- Three stiff supply wires arch over the top edge of a switchgear plate. This part holds their cleat up there, where the plate has ended.
- Datum: the plate's top edge, on the part's upright centre line. The plate has two M4 threads, 40 and 65 mm below the edge.
- The cleat stands on the part's front face. Its two M4 screws come from the front, 36 and 86 mm above the edge, and need threads here.
- Room: a breaker's side is 22 mm to the left, another cleat 21 mm to the right, and the roof 98 mm above the edge.
- In a fault the wires push each other apart, which the cleat holds within itself. What remains is about 10 N from the wires' stiffness, toward the front.
- 600 a year; indoors, 0 to 40 °C.

A flat strip is enough: it lies on the plate's face and runs straight up behind the cleat. I cut it from 2 mm galvanised sheet, 22 mm wide, which leaves about 10 mm to the breaker and to the next cleat.

It is 165 mm long and ends 7 mm past its outermost holes, so it stays 5 mm under the roof. Two 4.5 mm holes take the screws into the plate. Two of 5.4 mm take M4 clinch nuts on the back, since 2 mm of sheet holds too little thread for the long cleat screws, and there is free space behind.

The 10 N bends it most at the upper plate screw, 101 mm below the cleat's middle: 10 x 101 / (17.5 x 2² / 6) is 87 MPa. The strip is laser cut and deburred; the zinc coat needs no painting.

The part in FreeCAD (millimetres):

```python
"""Cleat strap. Carries the cleat of the supply wires' arch, above the plate. Origin: under that cleat."""

import FreeCAD as App
import Part
from FreeCAD import Vector

PLATE_T = 2
SUPPLY_TERMINAL_W = 16
CLEAT_SCREW_OUT = 9
ARCH_CLEAT_AT, STRAP_W, STRAP_SCREW_ZS, STRAP_END = (110, 961), 22, (835, 860), 7
CLEAR = {2.5: 2.9, 3: 3.4, 4: 4.5, 5: 5.5, 6: 6.6, 8: 9}
CLINCH = {4: (5.4, 7.9, 2), 5: (6.4, 8.7, 2), 6: (8.7, 11, 4)}  # shank, body, high
CLEAT_SCREW_PITCH = 2 * (SUPPLY_TERMINAL_W + CLEAT_SCREW_OUT)

screws = [(0, z - ARCH_CLEAT_AT[1]) for z in STRAP_SCREW_ZS]
low, high = screws[0][1] - STRAP_END, CLEAT_SCREW_PITCH / 2 + STRAP_END

strap = Part.makeBox(STRAP_W, high - low, PLATE_T, Vector(-STRAP_W / 2, low, 0))
corners = [e for e in strap.Edges if abs(e.CenterOfMass.z - PLATE_T / 2) < 0.01]
strap = strap.makeFillet(3, corners)

holes = [Part.makeCylinder(CLEAR[4] / 2, PLATE_T, Vector(x, y, 0)) for x, y in screws]
for y in (-CLEAT_SCREW_PITCH / 2, CLEAT_SCREW_PITCH / 2):
    holes.append(Part.makeCylinder(CLINCH[4][0] / 2, PLATE_T, Vector(0, y, 0)))
strap = strap.cut(holes)

result = strap
Part.show(result)
```
